Design a holder for screwdrivers and nut drivers on the end of a tool cart. They stand upright with their handles on top, and each is lifted out with one hand. It takes at least six with shafts up to 8 mm and six nut drivers up to 17 mm across; handles are up to 35 mm thick. Together they weigh 3 kg.

It is fixed by the two M6 bolts that already join the cart's top tray to its legs. These are 430 mm apart, 25 mm below the legs' tops. The legs' end faces are flush with each other and 40 mm wide, with their outer edges 470 mm apart; the tray wall between them lies 1.5 mm further back. Stay below the legs' tops and within 100 mm of their faces.

20,000 a year. Damp, oily garage.

An angle does it in one bend: 1.5 mm S235, pierced, blanked, folded and powder coated. The upright flange lies on both legs under the existing bolts, and the shelf stands out 82 mm.

Two rows of seven holes give 14 places. The 20 mm holes for nut drivers are 26 mm from the legs and the 10 mm holes for shafts 66 mm. With rows 40 mm apart and holes 62 mm apart along them, 35 mm handles clear each other by 5 mm or more.

The shelf lies 16 mm below the bolts, so the heel of the angle bears on the legs. With all 29 N in the outer row, the moment is 1.9 Nm. Over the 13 mm from the bolts to the start of the bend, that pulls each bolt with about 75 N, which is little for M6. The flange is 38 mm high and ends 3 mm below the legs' tops. Corners are rounded to 6 mm, as hands pass them.

The part in FreeCAD (millimetres):

```python
"""Rack."""

import math

import FreeCAD as App
import Part
from FreeCAD import Vector

DEPTH = 470
HEIGHT = 740
RACK_T = 1.5
BOLT_HOLE = 7
TRAY_H = 52
LEG_FACE = 40
END_BOLT_Z = 25
BOLT_IN = LEG_FACE / 2
TOP_Z = HEIGHT - TRAY_H
BOLT_Y = DEPTH / 2 - BOLT_IN
RACK_L, RACK_W, RACK_H, RACK_CORNER_R, RACK_Z = 454, 82, 38, 6, TOP_Z + 9
RACK_ROWS, RACK_PITCH, RACK_COUNT = ((26, 20), (66, 10)), 62, 7  # a row: distance from the legs, diameter
SIDES = (-1, 1)


def angle_section(width, height, t, r):
    """Section of an angle with its outside corner at the origin and its legs along +x and +z."""
    c = r + t
    outer = c - (r + t) * math.sqrt(0.5)
    inner = c - r * math.sqrt(0.5)
    edges = [
        Part.LineSegment(Vector(width, 0, 0), Vector(c, 0, 0)),
        Part.Arc(Vector(c, 0, 0), Vector(outer, 0, outer), Vector(0, 0, c)),
        Part.LineSegment(Vector(0, 0, c), Vector(0, 0, height)),
        Part.LineSegment(Vector(0, 0, height), Vector(t, 0, height)),
        Part.LineSegment(Vector(t, 0, height), Vector(t, 0, c)),
        Part.Arc(Vector(t, 0, c), Vector(inner, 0, inner), Vector(c, 0, t)),
        Part.LineSegment(Vector(c, 0, t), Vector(width, 0, t)),
        Part.LineSegment(Vector(width, 0, t), Vector(width, 0, 0)),
    ]
    return Part.Face(Part.Wire([e.toShape() for e in edges]))


section = angle_section(RACK_W, RACK_H, RACK_T, RACK_T)
section.translate(Vector(0, -RACK_L / 2, 0))
rack = section.extrude(Vector(0, RACK_L, 0))

corners = []
for edge in rack.Edges:
    mid = edge.CenterOfMass
    at_end = abs(abs(mid.y) - RACK_L / 2) < 1e-4
    at_tip = abs(mid.x - RACK_W) < 1e-4 or abs(mid.z - RACK_H) < 1e-4
    if at_end and at_tip:
        corners.append(edge)
rack = rack.makeFillet(RACK_CORNER_R, corners)

holes = []
for x, d in RACK_ROWS:
    for i in range(RACK_COUNT):
        y = (i - (RACK_COUNT - 1) / 2) * RACK_PITCH
        holes.append(Part.makeCylinder(d / 2, RACK_T, Vector(x, y, 0)))
for sy in SIDES:
    pos = Vector(0, sy * BOLT_Y, TOP_Z + END_BOLT_Z - RACK_Z)
    holes.append(Part.makeCylinder(BOLT_HOLE / 2, RACK_T, pos, Vector(1, 0, 0)))
rack = rack.cut(holes)

result = rack
Part.show(result)
```
